A camera looks down through a 30 mm hole in a vehicle's deck, and this part keeps the water out while letting it see. It lies flat on the deck, under a round metal pod 58 mm across. The pod's opening is 34 mm, and a 37 × 2 mm O-ring in its face seals against this part. Four M3 × 16 screws pass up through the 3 mm deck and this part into the pod, on a 49 mm circle at 45 degrees to the vehicle's axis. The pod's threads are 9 mm deep, and the screws should have at least 6 mm in them. Water reaches the underside at up to 0.1 MPa; the pod is at air pressure. One a year.

The part must be clear, flat and smooth where the O-ring bears. Cast acrylic sheet already has both faces finished, so only the outline is laser-cut. The four 3.4 mm screw holes are drilled, since a laser leaves stress at a hole's edge and a screw there could start a crack.

The thickness is 6 mm. The pressure bends the disc into the pod's 34 mm opening: 1.24 × 0.1 × (17/6)² = 1 MPa, very little for acrylic. The screw sets the upper limit: 16 - 3 - 6 leaves 7 mm of thread, and 8 mm sheet would leave only 5.

The disc is 58 mm across like the pod, so the screws clamp it between two flat metal faces and don't bend it.

The model, in CadQuery:

```python
"""Porthole."""

import math
import cadquery as cq

CLEAR = {3: 3.4, 4: 4.5, 5: 5.5, 6: 6.6, 10: 10.2, 16: 16.2}  # clearance holes
DOME_D = 58
DOME_PCD = 49
PORTHOLE_T = 6


def polar(radius, angle):
    return radius * math.cos(math.radians(angle)), radius * math.sin(math.radians(angle))


DOME_HOLES = [polar(DOME_PCD / 2, a) for a in range(45, 360, 90)]

porthole = (
    cq.Workplane("XY")
    .circle(DOME_D / 2)
    .pushPoints(DOME_HOLES)
    .circle(CLEAR[3] / 2)
    .extrude(PORTHOLE_T)
)

result = porthole
```
